- Seals a suction blower to the filter box below it, in a floor sweeping robot, and keeps its hum out of the box.
- Datum: blower inlet axis.
- Box: flat plastic top with a 56 hole.
- Blower: flat foot plate, 144 x 80, with a 52 inlet. It is screwed down on four bosses, 10 diameter, at ±64 and ±32, which hold it 4 above the box.
- The blower must sit on its bosses, not on the seal.
- Clean side of the filter, up to about 50 °C. The blower is removed only for repair.
- 200 a year.

The bosses and the rubber under the blower's feet fix the gap at 5.75 mm, so the seal needs only to be thicker and soft. Open-cell polyurethane foam, 9 mm thick, is squeezed by 3.25 mm, a little over a third; 6 mm foam would be squeezed by only 0.25 mm, and would leak. That takes up moulding warp, and at roughly 5 kPa over 2,800 mm² it pushes back with about 14 N, too little to lift the blower off its bosses. A solid rubber ring would fight the screws and pass on the hum.

Foam alone can't keep the hum out: the feet are still screwed hard to the four bosses, and these and their screws carry it past the foam. So the blower's designer is asked to set each foot in a soft, ribbed rubber grommet, of at most 30 N/mm in any direction, with flanges 2 mm thick. Each sits on a steel sleeve 6.5 mm long, under a large washer, 12 x 1, and an M4 x 16 screw. The sleeve is 0.5 mm shorter than flanges and foot plate together (2 + 3 + 2), so each flange is squeezed by 0.25 mm, and the gap is 4 + 1.75 = 5.75 mm. The holes in the foot plate, now 4.5 mm, must be drilled out to 8 mm: 6 for the sleeve and 1 of rubber all round. The bosses, 10 mm across, still reach under the plate and carry it. The blower stands 1.75 mm higher for this, and keeps 3 mm free under the deck. The grommets must be settled before the seal is made: in the present gap of 4 mm, foam 9 mm thick would be squeezed by 5 mm, more than half.

The blower weighs 0.63 kg, or 6 N, so the foam pushes it up with 8 N more than its weight. Against four grommets, 120 N/mm together, that is 0.07 mm, less than the 0.25 mm of squeeze, so the feet stay pressed toward the bosses. On this rubber the blower swings at about 70 Hz, and it turns at 150 Hz (9,000 rpm): about a quarter of its shake still reaches the box.

It is die cut as a rounded square, 80 mm outside and 58 mm inside. The inner edge stays outside the 56 mm hole, so no foam hangs in the air stream. The outer edge ends with the blower's foot plate and is 21 mm from the bosses. That leaves a band 11 mm wide, enough to stick down on the box before the blower goes on.

The part in FreeCAD (millimetres):

```python
"""Blower gasket."""

import FreeCAD as App
import Part
from FreeCAD import Vector

GASKET_T = 9  # for a gap of 5.75: bosses 4, and the rubber under the blower's feet 1.75


def rounded(w, h, r, t):
    box = Part.makeBox(w, h, t, Vector(-w / 2, -h / 2, 0))
    upright = [e for e in box.Edges if e.BoundBox.ZLength > t / 2]
    return box.makeFillet(r, upright)


BLOWER_GASKET = (GASKET_T, (80, 80, 22), (58, 58, 16))


def foam_ring(t, outer, inner):
    return rounded(*outer, t).cut(rounded(*inner, t))


result = foam_ring(*BLOWER_GASKET)
Part.show(result)
```
